A switchgear lineup of up to 3200 kg is slung from four points on its roof. This part is the front point at each end.

- Datum: door faces (y), roof's top face (z), the end side frame's inner face (x); mm.
- Load: two diagonal slings may carry everything, so 3200 × 9.81/2 = 15.7 kN. A spreader beam keeps the slings upright.
- It takes a shackle with a 25 mm pin.
- It is fixed to the inner face of the side frame, 3 mm steel, whose upper edge is at z -3.
- The roof leaves a gap for it at y 91 to 188, 9 wide from the frame's face.
- Under the roof a cross tie fills y 42 to 102, z -43 to -3. On the roof a hoist rail ends at y 91 and a vent box begins at y 203.
- Used indoors, 400 a year.

The load has to get from a shackle into 3 mm sheet, which needs a long weld. The lug is therefore a flat plate with a deep root, laser cut from 8 mm S235 and welded inside the side frame.

- **Root:** 79 mm wide and 140 mm deep. Its rear edge takes about 128 mm of weld. At the front the cross tie stands only 6 mm away, so no torch gets in beside it, and about 85 mm is welded below it. With a 2.1 mm throat this front weld, nearer the hole, bears 15,700 × (1/2 + 25.5/79)/(85 × 2.1) = 72 MPa, about half of the 136 at which S235 yields in shear.
- **Step:** the root starts at y 108, behind the cross tie. Above the roof the head reaches forward to y 92, over the tie.
- **Stress:** the 28 mm hole stands 25.5 mm before the root's middle. The root bears 15,700/(79 × 8) = 25 MPa of tension and 15,700 × 25.5/(8 × 79²/6) = 48 MPa of bending, together 73 MPa against a yield of 235.
- **Limit:** a sideways pull would bend the plate across its 8 mm, so it depends on the spreader beam. A lifting test is still due.

CAD program (CadQuery, mm):

```python
"""Lifting lug. y = 0 lies 92 behind the door faces, z = 0 is the roof's top face, and x = 0 is the plate's middle, 4 from the side frame's inner face."""

import cadquery as cq

LUG_L = 95
LUG_H = 60
LUG_T = 8
LUG_ROOT = 140  # welded inside the side frame

# outline in (y, z); the third number rounds that corner
OUTLINE = [
    (0, 0, 2),
    (16, 0, 4),
    (16, -LUG_ROOT, 8),
    (LUG_L, -LUG_ROOT, 8),
    (LUG_L, 28, 8),
    (30, LUG_H, 20),
    (0, LUG_H, 4),
]

result = (
    cq.Workplane("YZ", origin=(-LUG_T / 2, 0, 0))
    .polyline([(y, z) for y, z, _ in OUTLINE])
    .close()
    .moveTo(30, 28)
    .circle(28 / 2)
    .extrude(LUG_T)
)

for y, z, radius in OUTLINE:
    corner = cq.selectors.NearestToPointSelector((0, y, z))
    result = result.edges("|X").edges(corner).fillet(radius)
```
